- Joins the two halves of a ball bearing's cage and holds them a set distance apart.
- Datum: the ball plane, midway between the halves.
- Cage halves: 0.8 mm steel strip, inner faces 3 mm either side of the datum, with 1.9 mm holes.
- Neighbouring balls: their surfaces come within 4.6 mm of the rivet's axis.
- Flat strip round each hole: about 4 mm from the axis toward each ball.
- Seals: 8 mm either side of the datum.
- Light load, constant running in grease; it must never work loose.
- 20,000 a year, ten to a bearing.

The rivet must space the halves as well as clamp them, so it has a shoulder 3 mm in diameter and 6 mm long. The shoulder leaves a ledge of 0.55 mm round each hole and stays 3.1 mm clear of the balls.

A 1.8 mm stem at each end passes through the cage half. Once the cage is closed round the balls, one press stroke upsets both stems into heads 2.7 mm across and 0.9 mm high. Each head sits on flat strip and ends 4.7 mm from the ball plane, well short of the seals.

At 20,000 a year, cold heading is the natural process. Wire of 3 mm is already the shoulder's size, and the header only extrudes the two stems. Soft C10C takes both this and the final upsetting without cracking.

The model, in CadQuery:

```python
"""Cage rivet. As set: a head clamps each cage half against the shoulder."""

import cadquery as cq

CAGE_T = 0.8
CAGE_GAP, STAY_D = 6, 3  # shouldered rivets hold the halves apart, so that the pockets are shallow enough to press
RIVET_D = 1.8
RIVET_HEAD_D = 2.7
RIVET_HEAD_H = 0.9

rivet = (
    cq.Workplane("XY")
    .circle(STAY_D / 2)
    .extrude(CAGE_GAP / 2, both=True)
    .union(cq.Workplane("XY").circle(RIVET_D / 2).extrude(CAGE_GAP / 2 + CAGE_T, both=True))
)
head = cq.Workplane("XY", origin=(0, 0, CAGE_GAP / 2 + CAGE_T)).circle(RIVET_HEAD_D / 2).extrude(RIVET_HEAD_H)

result = rivet.union(head).union(head.mirror("XY"))
```
